The hinged lid of a washing bath has a foot shaped like a ladder: two parallel rails joined by rungs. This part is the rung at each end of the ladder.

- Both rails are 25 mm square tube, 610 mm long.
- From the face of the first rail, the second rail's far face is 85 mm away.
- The second rail's ends are cut at 45 degrees and are to be closed by this part.
- The first rail's ends are mitred to the lid's two side bars, of the same tube, which close them. This part stands on that corner, half on the rail and half on the side bar.
- The part's outer side is flush with the rails' ends.
- With the lid level, the lid's overhang bends the part by up to 20 N m in the plane at right angles to the rails.
- Steam and drips reach it, and no water may collect inside.

Needed: 24 a year.

The rung turns the corner from one rail to the other, so it takes the rails' own section: S235 box tube, 25 x 25 x 2. Its section modulus is 1,200 mm³, and 20 N m gives about 17 MPa.

The two ends differ because the joints do. One is sawn square and butts against the corner of the first rail and the side bar, whose seam is ground flush there first. The other is mitred at 45 degrees and closes the second rail's open end, so no tube mouth is left for steam and drips, and no separate cap is needed. On its outer side the rung measures the full 85 mm.

The cut is symmetrical about the tube's middle plane, so the same piece turned over serves the other end of the ladder. It is welded into the lid's frame and painted with it.

The part in CadQuery (millimetres):

```python
"""Lid end rung."""

from math import radians, tan
import cadquery as cq

LID_TUBE = (25, 25, 2)
LID_BAR = LID_TUBE[0]
LADDER_L = 110
SIDES = (-1, 1)


def tube(section, length, start=0, end=0):
    """Box section along x about its middle. Its -y face keeps the length; start and end are mitre angles."""
    w, h, wall = section
    bore = cq.Workplane("XY").box(length, w - 2 * wall, h - 2 * wall).edges("|X").fillet(wall)
    body = cq.Workplane("XY").box(length, w, h).edges("|X").fillet(2 * wall).cut(bore)
    for s, angle in zip(SIDES, (start, end)):
        if angle:
            run = w * tan(radians(angle))
            wedge = (
                cq.Workplane("XY")
                .polyline([
                    (s * (length / 2 + run), -1.5 * w),
                    (s * (length / 2 + run), 1.5 * w),
                    (s * (length / 2 - 2 * run), 1.5 * w),
                ])
                .close()
                .extrude(h, both=True)
            )
            body = body.cut(wedge)
    return body


section = LID_TUBE
length = LADDER_L - LID_BAR
start = 0
end = 45

result = tube(section, length, start, end)
```
